- Soft edge for the top and the bottom of a powered sliding door that may meet a guest's fingers.
- The door is a hollow shell, curved in plan. Datum: the robot's upright axis.
- Outer skin: 3 mm thick, outside face at y 238 in the middle, end crowned to 1800, corners 62.
- Inner sheet: 1.5 mm, faces at y 224 and 225.5 and at x ±187 and ±188.5, inside corner radius 50.
- Both end level at the top and the bottom, and the skin's wings stop at y 181.
- 9 mm is free beyond the edges with the door shut.
- The door closes at 120 mm/s with 39 N.
- Wiped with household cleaners.
- 4,000 a year.

Fingers must not meet a sheet edge, and the hollow between skin and sheet must not collect dirt. One moulding in soft polyurethane foam does both.

The cap stands 8 mm beyond the edges, which leaves 1 mm before the frame. It spans from the skin's outside to the sheet's inside, 14 mm in the middle, so both cut edges are covered. Its end is rounded by 3 mm. Below it a plug 5 mm deep fills the hollow, with 0.1 mm all round for adhesive. The plug places the lip by itself, so nobody has to align it while the glue sets.

The door's two ends have the same plan, so the same lip turned over fits the other one. A flat strip cut from sheet foam would have to be bent round the corners and would pull away there.

The model, in build123d:

```python
"""Upper door lip."""

from functools import cache
from math import sqrt
from build123d import *

WIDTH, LENGTH, HEIGHT = 406, 476, 950
CORNER_R, SIDE_R, END_R = 62, 3600, 1800  # round corners between slightly crowned faces
WALL = 3
DOOR_SEAM_Y = 180
BOND = 0.1
DOOR_STEP = 16
DOORS = {  # set back by, from and to over its lips, wing's edge, way to open, side of the rack
    "upper": dict(inset=0, low=563, high=904, edge=DOOR_SEAM_Y + 1, way=-1, side=-1),
    "lower": dict(inset=DOOR_STEP, low=266, high=590, edge=175, way=1, side=1),
}
LEG_X = 187
INNER_Y = 224
INNER_T = 1.5
INNER_R = 50
LIP_H = 8
LIP_PLUG = 5
X, Y, Z = Vector(1, 0, 0), Vector(0, 1, 0), Vector(0, 0, 1)
CUT = Mode.SUBTRACT


def at_z(z):
    return Plane.XY.offset(z)


def block(xs, ys, zs, mode=Mode.ADD):
    """A box between limits; one number stands for a width about zero."""
    spans = [s if isinstance(s, tuple) else (-s / 2, s / 2) for s in (xs, ys, zs)]
    with Locations(tuple(sum(s) / 2 for s in spans)):
        Box(*(abs(b - a) for a, b in spans), mode=mode)


def corner_centre(width=WIDTH, length=LENGTH, corner=CORNER_R, side_r=SIDE_R):
    """Centre of the corner arc that is tangent to a crowned side and a crowned end."""
    side, end = Vector(width / 2 - side_r, 0), Vector(0, length / 2 - END_R)
    gap, way = (end - side).length, (end - side).normalized()
    along = ((side_r - corner) ** 2 - (END_R - corner) ** 2 + gap**2) / (2 * gap)
    return side + way * along + Z.cross(way) * sqrt((side_r - corner) ** 2 - along**2), side, end


def plan(inset, z, width=WIDTH, length=LENGTH, corner=CORNER_R, y=0, side_r=SIDE_R):
    """The robot's outline seen from above: eight tangent arcs."""
    centre, side, end = corner_centre(width, length, corner, side_r)
    quarter = [centre + way.normalized() * (corner - inset) for way in (centre - side, X + Y, centre - end)]
    half = [X * (width / 2 - inset), *quarter, Y * (length / 2 - inset), *(Vector(-p.X, p.Y) for p in reversed(quarter))]
    points = [p + Y * y for p in (*half[1:], *(-p for p in half), *half[:2])]
    with BuildSketch(at_z(z)) as outline:
        with BuildLine():
            for k in range(0, 16, 2):
                ThreePointArc(*points[k : k + 3])
        make_face()
    return outline.sketch


@cache
def column(inset, z0, z1):
    with BuildPart() as form:
        extrude(plan(inset, z0), z1 - z0)
    return form.part


@cache
def doorway(inset, z0, z1):
    """The room inside the upper door's inner panel."""
    with BuildPart() as form:
        with BuildSketch(at_z(z0)):
            RectangleRounded(2 * (LEG_X - inset), 2 * (INNER_Y - inset), INNER_R - inset)
        extrude(amount=z1 - z0)
    return form.part


door = DOORS["upper"]

inset = door["inset"]
with BuildPart() as lip:
    add(column(inset + WALL + BOND, -LIP_PLUG, 0))
    add(doorway(inset - INNER_T - BOND, -LIP_PLUG, 0), mode=CUT)
    add(column(inset, 0, LIP_H))
    add(doorway(inset, 0, LIP_H), mode=CUT)
    fillet(lip.edges().group_by(Axis.Z)[-1], 3)
    block(2 * WIDTH, (-LENGTH, door["edge"]), HEIGHT, CUT)

result = lip.part
```
